Balls that drop from a catch net must roll sideways down to a robot's base, over one such floor on each side, which has to fold away with the net. From the top edge of the base's side as datum, the floor's outer end lies 653 mm out and 244 mm up; inboard of that edge a frame clamps it level from 2 to 14 mm in, with two 3.5 mm screws 9.5 mm in and 84 mm to each side of the middle. Front and rear walls of cloth stand 188.8 mm apart and are sewn to it, up to 50 balls of 2.7 g lie on it, and 6,000 floors are needed a year.

Fifty balls weigh only 1.3 N, so folding decides the material: coated cloth 0.6 mm thick, smooth enough to roll on. Stretched between its two ends it slopes atan(244 / 653) = 20.5°.

The inner end runs level under the clamp frame, with two 3.9 mm holes for the screws, and leaves it in a soft fold of 5 mm radius, so it is not creased at the clamp's edge.

Both long edges are turned up by 12 mm and sewn flat against the walls. This puts the seams beside the rolling surface. The turned-up edges start 10 mm from the base and stop 36 mm before the outer end, which leaves the cloth free to fold at both places. The blank is cut by laser, holes included.

The part in CadQuery (millimetres):

```python
"""Trough floor. The top edge of the base's side lies at x = 85, z = 104; y = 0 is midway between the walls."""

import math
import cadquery as cq

CLEAR = {2: 2.4, 2.2: 2.4, 2.5: 2.9, 2.9: 3.2, 3: 3.4, 3.5: 3.9, 4: 4.5, 5: 5.5, 6: 6.6, 8: 9}
BASE_HALF = 82
BASE_FRONT = -38
BASE_REAR = 143
BASE_CORNER = 6.5
RIM_OUT = 3
RIM_IN = 11
RIM_Z = 104
BASE_SCREWS = [(x, y) for x in (BASE_CORNER - BASE_HALF, BASE_HALF - BASE_CORNER) for y in (BASE_FRONT + BASE_CORNER, BASE_REAR - BASE_CORNER)]
CLOTH_T = 0.6
TROUGH_END = (738, 348)
SEAM_W = 12


def tan(degrees):
    return math.tan(math.radians(degrees))


def polar(r, degrees, about=(0, 0)):
    return about[0] + r * math.cos(math.radians(degrees)), about[1] + r * math.sin(math.radians(degrees))


def outline(points):
    """A sketch through (x, y) corners; a third number rounds that corner."""
    sketch = cq.Sketch().polygon([p[:2] for p in [*points, points[0]]])
    for x, y, *r in points:
        if r:
            sketch = sketch.reset().vertices(cq.selectors.NearestToPointSelector((x, y, 0))).fillet(r[0])
    return sketch.reset()


CLOTH_R, FLOOR_FOLD_R = 1, 5
TROUGH_FRONT, TROUGH_REAR = BASE_FRONT - RIM_OUT - 0.9, BASE_REAR + RIM_OUT + 0.9  # inner faces
TROUGH_ROOT = (BASE_HALF + RIM_OUT, RIM_Z)
TROUGH_SLOPE = math.degrees(math.atan2(TROUGH_END[1] - RIM_Z, TROUGH_END[0] - TROUGH_ROOT[0]))
TROUGH_RUN = math.dist(TROUGH_ROOT, TROUGH_END)
HEM_HALF = BASE_HALF - RIM_IN - 0.5
FLOOR_HALF, FLOOR_SEAM = (TROUGH_REAR - TROUGH_FRONT) / 2 - CLOTH_R - CLOTH_T, (10, TROUGH_RUN - 36)

t, (x, z), middle = CLOTH_T, TROUGH_ROOT, (TROUGH_FRONT + TROUGH_REAR) / 2
side = [
    (HEM_HALF + 0.5, z),
    (x, z, FLOOR_FOLD_R + t),
    TROUGH_END,
    polar(t, TROUGH_SLOPE + 90, TROUGH_END),
    (x - t * tan(TROUGH_SLOPE / 2), z + t, FLOOR_FOLD_R),
    (HEM_HALF + 0.5, z + t),
]
cloth = cq.Workplane("XZ").placeSketch(outline(side)).extrude(FLOOR_HALF, both=True)

# the edges are turned up and sewn to the walls
start, (dx, dz) = polar(FLOOR_SEAM[0], TROUGH_SLOPE, TROUGH_ROOT), polar(1, TROUGH_SLOPE)
section, edge = cq.Plane((start[0], 0, start[1]), (0, 1, 0), (dx, 0, dz)), TROUGH_REAR - middle
seam = [
    (FLOOR_HALF - 1, 0),
    (edge, 0, CLOTH_R + t),
    (edge, SEAM_W),
    (edge - t, SEAM_W),
    (edge - t, t, CLOTH_R),
    (FLOOR_HALF - 1, t),
]
hem = cq.Workplane(section).placeSketch(outline(seam)).extrude(FLOOR_SEAM[1] - FLOOR_SEAM[0])
cloth = cloth.union(hem).union(hem.mirror("XZ"))

screws = (
    cq.Workplane("XY", origin=(0, 0, z))
    .pushPoints([(sx, sy - middle) for sx, sy in BASE_SCREWS[2:]])
    .circle(CLEAR[3.5] / 2)
    .extrude(t)
)

result = cloth.cut(screws)
```
